A service port in the side of a robot's elbow gives access to a set screw inside, and this part closes it. The port is a bore of 37 mm diameter, 12 mm deep from the housing's face, ending on a shoulder where the hole narrows to 33 mm. Another link sweeps close by, so nothing may stand above the face. It has to keep out welding spatter and grinding dust, and come out with ordinary workshop tools a few times in the robot's life. There is no pressure or other load on it. We build 300 robots a year, with one port each.

With no load to carry, the cap only has to seal and come out again. It is a plain disc turned from 6061-T6 bar and painted.

It is 36.8 mm across, 0.1 mm clear of the bore all round, and 7 mm thick. Resting on the shoulder 12 mm down, it lies 5 mm below the housing's face, out of the moving link's way.

A groove 2.8 mm wide holds an O-ring of 2 mm cord. Between groove and bore there is 1.6 mm, so the cord is squeezed by a fifth. That seals the port and also holds the cap, so the housing needs no threads.

A sunk disc gives fingers no grip. An M3 thread in its middle, 3.5 mm deep, takes any M3 screw as a handle. The hole stops 2 mm short of the back, so the cap stays closed.

CAD program (build123d, mm):

```python
"""Port cap. z = 0 is its outer face, 5 mm below the housing's face; its back rests on the shoulder at z = -7."""

import math
from collections import namedtuple
from build123d import *

GROOVE_DEPTH = 1.6
GROOVE_W = 2.8
LEAD_IN = 0.5
PITCH = {3: 0.5, 4: 0.7, 5: 0.8, 6: 1, 8: 1.25, 10: 1.5}
TAP_DRILL = {3: 2.5, 4: 3.3, 5: 4.2, 6: 5, 8: 6.8, 10: 8.5}


def polar(r, angle):
    return r * math.cos(math.radians(angle)), r * math.sin(math.radians(angle))


Cap = namedtuple("Cap", "d sunk well")
PORT_CAP = Cap(37, 5, 33)
CAP_T = 7
CAP_GROOVE_Z, CAP_HOLE_D = -3.5, 3  # the middle of the O-ring's groove; the plain hole is for other caps, as this one has a thread
DOWN = (Align.CENTER, Align.CENTER, Align.MAX)


def outline(points, plane=Plane.XY):
    """A face from corners (u, v) or (u, v, radius)."""
    with BuildSketch() as sketch:
        with BuildLine():
            Polyline(*[p[:2] for p in points], close=True)
        make_face()
        for u, v, radius in [p for p in points if len(p) > 2]:
            fillet(sketch.vertices().sort_by_distance((u, v, 0))[0], radius)
    return facing_up(sketch.face(), plane)


def facing_up(face, plane):
    return plane * (face if face.normal_at().Z > 0 else -face)


def cornered(profile):
    """A turned profile (r, z) or (r, z, chamfer) as plain points."""
    points = []
    for k, (r, z, *size) in enumerate(profile):
        for other in (profile[k - 1], profile[(k + 1) % len(profile)]) if size else ():
            share = size[0] / math.dist((r, z), other[:2])
            points.append((r + (other[0] - r) * share, z + (other[1] - z) * share))
        points += [] if size else [(r, z)]
    return points


def turned(profile, at=Location(), mode=Mode.ADD):
    """Revolves a profile about the z of a location."""
    revolve(at * outline(cornered(profile), Plane.XZ), Axis.Z.located(at), mode=mode)


def bore(d, depth, lead_in=0):
    Cylinder(d / 2, depth, align=DOWN, mode=Mode.SUBTRACT)
    if lead_in:
        Cone(d / 2, d / 2 + lead_in, lead_in, align=DOWN, mode=Mode.SUBTRACT)


def drilled(at, points, d, depth, lead_in=0):
    with Locations(at), Locations(*points):
        bore(d, depth, lead_in)


def tapped(at, points, m, depth):
    """Threads of that depth, drilled three pitches deeper."""
    drilled(at, points, m, depth)
    drilled(at, points, TAP_DRILL[m], depth + 3 * PITCH[m])


CENTRE = [(0, 0)]
Threads = namedtuple("Threads", "at points m depth")


def cap_profile(cap):
    r = cap.d / 2 - 0.1
    back = [(0, -CAP_T)] if cap is PORT_CAP else [(r - 5, -CAP_T), (r - 5, -3), (0, -3)]
    return [(0, 0), (r, 0, LEAD_IN), (r, -CAP_T, LEAD_IN), *back]


PORT_CAP_THREAD = Threads(Location(), CENTRE, 3, 3.5)


def cap_hole(cap):
    return Location(), [polar(cap.d / 2 - 8, 20)], CAP_HOLE_D, 3


def o_ring_groove(d, z):
    """Round a pilot that enters a bore of that diameter."""
    root, low, high = d / 2 - GROOVE_DEPTH, z - GROOVE_W / 2, z + GROOVE_W / 2
    turned([(root, low), (d / 2, low), (d / 2, high), (root, high)], mode=Mode.SUBTRACT)


cap = PORT_CAP

with BuildPart() as lid:
    turned(cap_profile(cap))
    o_ring_groove(cap.d, CAP_GROOVE_Z)
    if cap is PORT_CAP:
        tapped(*PORT_CAP_THREAD)
    else:
        drilled(*cap_hole(cap))

result = lid.part
```
